This plate carries a processor cooler and passes its clamp load down. Sizes in mm from the processor's centre.
- Fins are soldered on top; a 72 x 52 copper block is soldered centrally below.
- Two heat pipes lie on the block, flattened to 7.2 x 3.9. From x = 10 they run side by side at y = ±3.8, then turn out at radius 18 to x = -14.3 (-y side) and -23.1 (+y side). There they rise, leaning to x = -31 and -15.
- Nuts with 5.2 shanks float 0.5 at (0, ±34.4), 665 N each, and at (-47.3, 34.4), (47.3, -34.4), 275 N each. Collars of 7.6 bear on top; 7 mm tails rise 2 into the underside.
- From below come the socket's guide posts, under 4.2 thick at (47.3, 34.4) and under 5.4 at (-47.3, -34.4).
- The plastic carrier that holds the processor also snaps on from below. Its tall hooks, 1.5 thick, pass just outside the guide posts and are rounded to 7 mm about (48, 34.4), (-48, -34.4). It has end hooks 4.4 wide at (54, -32), (-54, 32), a 2 mm peg at (48.4, -24), and a three-sided post, 2.3 along its short sides, in the corner at (54, -39).
- M3 screws enter at (28, ±34.7).
- 50,000 a year.

The plate must be stiff between nuts and block, yet let the pipes touch the copper. I use 6061-T6 aluminium, 4 mm thick: the 3.9 mm pipe legs then lie wholly within it. Bending stress beside the middle nuts is estimated at 205 MPa, still to be tested, against a yield of 276. At 3 mm it would be at least (4/3)² x 205 = 364 MPa.

A Y-shaped window gives the pipes 0.4 mm of play. Each arm widens toward the side to which its pipe leans as it rises.

The outline is 108 x 78 mm, just wider than the collars, which span 76.4. Nut holes are 6.2 mm for the float, with 2 mm deep reliefs below that run out to the edge for the tails. Each guide post shares a 7.2 mm hole with the tall hook outside it, end hooks get notches 5 wide and 1.2 deep, the peg its own hole, and the corner post a 3.2 mm chamfer.

Window and outline are stamped, so their corners are rounded. Reliefs are milled; holes near an edge are drilled.

The part in CadQuery (millimetres):

```python
"""Base plate."""

import cadquery as cq
from math import acos, sqrt, tan

SIDES = (1, -1)
base_l, base_w, base_t, base_r, base_chamfer = 108, 78, 4, 1.5, 3.2
nut_x, nut_y, nut_hole = 47.3, 34.4, 6.2  # nut and collar float 0.5 each way in the hole
nuts = [(-nut_x, nut_y), (nut_x, -nut_y), (0, -nut_y), (0, nut_y)]  # in the order of tightening
guide_x, guide_d = 48, 7.2  # each takes a guide post and, outside it, a hook of the carrier
guides = [(s * guide_x, s * nut_y) for s in SIDES]
relief_w, relief_h = 8.2, 2  # room under each nut for its clinched tail
notch_y, notch_w, notch_depth = 32, 5, 1.2  # for the carrier's end hooks
key_at = (48.4, -24)  # hole for the carrier's peg, which lets it on one way only
window_play, window_y, window_r, tongue_r = 0.4, 34.8, 3, 2  # the window in which the pipes lie
screw_d, screw_pitch = 3, 0.5
screw_x, screw_y = 28, 34.7
screws = [(screw_x, s * screw_y) for s in SIDES]
pipes = {-1: (-14.3, -31, 48, 41.2), 1: (-23.1, -15, 26.5, -40)}
flat_w = 7.2
flat_bend = 18
flat_end = 10
flat_y, flat_z = (flat_w + window_play) / 2, -base_t / 2


def outline(points):
    """A closed wire from corners (x, y) or (x, y, radius)."""
    face = cq.Face.makeFromWires(cq.Wire.makePolygon([cq.Vector(*p[:2]) for p in points], close=True))
    for x, y, r in (p for p in points if len(p) > 2):
        corner = min(face.Vertices(), key=lambda v: (v.Center() - cq.Vector(x, y)).Length)
        face = face.fillet2D(r, [corner])
    return face.outerWire()


def base_outline():
    x, y = base_l / 2, base_w / 2
    near, far = -notch_y - notch_w / 2, -notch_y + notch_w / 2
    notch = [(x, near), (x - notch_depth, near), (x - notch_depth, far), (x, far)]
    half = [(x - base_chamfer, -y, base_r), (x, base_chamfer - y, base_r), *((*p, 0.5) for p in notch), (x, y, base_r)]
    return half + [(-p[0], -p[1], *p[2:]) for p in half]


def window_outline():
    """The room of both pipes' lower legs: each turns about a centre, and a round tongue ends between them."""
    half, end = flat_w / 2 + window_play, flat_end + window_r - window_play
    r, points = flat_bend + half, []
    a, b = (cq.Vector(pipes[s][0] + flat_bend, s * (flat_y + flat_bend)) for s in (-1, 1))
    along = (b - a).normalized()
    aside = cq.Vector(-along.y, along.x) * sqrt((r + tongue_r) ** 2 - ((b - a).Length / 2) ** 2)
    tongue = (a + b) / 2 + aside
    for s, centre in ((-1, a), (1, b)):
        x, y, turn = pipes[s][0], s * (flat_y + half), acos((centre - tongue).normalized().x)
        flare = flat_z * (x - pipes[s][1]) / (pipes[s][2] - flat_z)  # each arm widens toward the side to which its pipe leans as it rises
        points += [(end, y, window_r), (x + half, y, flat_bend - half), (x + half + max(flare, 0), s * window_y, tongue_r), (x - half + min(flare, 0), s * window_y, tongue_r),
                   (x - half, centre.y - s * r * tan(turn / 2), r - 0.1)][::-s]
    apex = tongue - aside * (tongue_r * (r + tongue_r) / aside.Length ** 2)
    return points[:5] + [(apex.x, apex.y, tongue_r)] + points[5:]


part = (
    cq.Workplane("XY")
    .add(outline(base_outline()))
    .add(outline(window_outline()))
    .toPending()
    .extrude(base_t)
)
for places, d in ((nuts, nut_hole), (guides, guide_d), (screws, screw_d), ([key_at], screw_d - screw_pitch)):
    part = part.pushPoints(places).circle(d / 2).cutThruAll()

result = (
    part.pushPoints([(x, 1.5 * y) for x, y in nuts])
    .slot2D(nut_y + relief_w, relief_w, 90)
    .cutBlind(relief_h)
)
```
